Inside a servo's gear train, a wheel takes 0.27 N m at stall from a pinion of 14 teeth, module 0.3, 20 degrees and shift +0.6, whose axis is 9.7 mm away, and turns 3.57 times slower, up to about 1,100 rpm in grease. It must sit without slipping on the end of another pinion, whose teeth are turned to 5.025 mm there. Between the neighbouring wheels there are 2.05 mm of height; the assembly can float up by 0.25 mm, and 0.2 mm must still remain. The room round it is 15.8 mm across, and 5,000 wheels are needed a year.

Fourteen teeth times 3.57 gives 50. With a shift of -0.25 they mesh at 9.7 mm, and the tip circle of 15.45 mm clears the room by 0.175 mm a side.

The face is 1.2 mm wide. The tooth force is 0.27 N m / 7.05 mm = 38 N, and with a combined flank radius of 0.61 mm the pressure comes to 0.418 x √(38 x 206,000 / (1.2 x 0.61)) = about 1,400 MPa. Case-hardened 16MnCr5 should bear about 2,400 for moments. The rest of the height goes to clearance above and below.

As a flat disc it lets the hob run out on both sides. The bore is ground to 5.0 mm, 0.025 under the pinion's teeth, so the press fit carries the torque. A 0.15 mm chamfer on one side leads the pinion in.

The model, in CadQuery:

```python
"""Second wheel."""

from math import acos, cos, pi, radians, sin, tan
import cadquery as cq

THIN_LEAD_IN = 0.15  # the thin bore chamfer that this wheel has


class Gear:
    def __init__(self, module, teeth, shift, tip_d, z0, z1):
        self.module = module
        self.teeth = teeth
        self.shift = shift
        self.tip_d = tip_d
        self.z0 = z0  # underside in the servo
        self.z1 = z1  # top in the servo

    @property
    def width(self):
        return round(self.z1 - self.z0, 3)


PRESSURE_ANGLE = 20
BACKLASH = 0.02
SECOND_WHEEL = Gear(0.3, 50, -0.25, 15.45, 15.1, 16.3)
SECOND_SEAT_D = 5


def polar(r, angle):
    return r * cos(angle), r * sin(angle)


def teeth_outline(gear):
    """Involute spur teeth with fully rounded roots, the first on +X."""
    alpha = radians(PRESSURE_ANGLE)
    pitch_r = gear.module * gear.teeth / 2
    base_r, tip_r, root_r = pitch_r * cos(alpha), gear.tip_d / 2, pitch_r - gear.module * (1.25 - gear.shift)
    thickness = gear.module * (pi / 2 + 2 * gear.shift * tan(alpha)) - BACKLASH
    start_r = max(base_r, root_r + 0.35 * gear.module)

    def half_angle(r):
        roll = acos(min(base_r / r, 1))
        return thickness / (2 * pitch_r) + tan(alpha) - alpha - tan(roll) + roll

    radii = [start_r + (tip_r - start_r) * f for f in (0, 0.2, 0.55, 1)]
    pitch = 2 * pi / gear.teeth
    outline = cq.Workplane("XY")
    for k in range(gear.teeth):
        middle = k * pitch
        rising = [polar(r, middle - half_angle(r)) for r in radii]
        falling = [polar(r, middle + half_angle(r)) for r in radii[::-1]]
        outline = (
            outline.spline(rising)
            .threePointArc(polar(tip_r, middle), falling[0])
            .spline(falling)
            .threePointArc(polar(root_r, middle + pitch / 2), polar(start_r, middle + pitch - half_angle(start_r)))
        )
    return outline.close()


gear = SECOND_WHEEL
bore = SECOND_SEAT_D

result = (
    teeth_outline(gear)
    .extrude(gear.width)
    .faces(">Z")
    .workplane(origin=(0, 0, gear.width))
    .cskHole(bore, bore + 2 * THIN_LEAD_IN, 90)
)
```
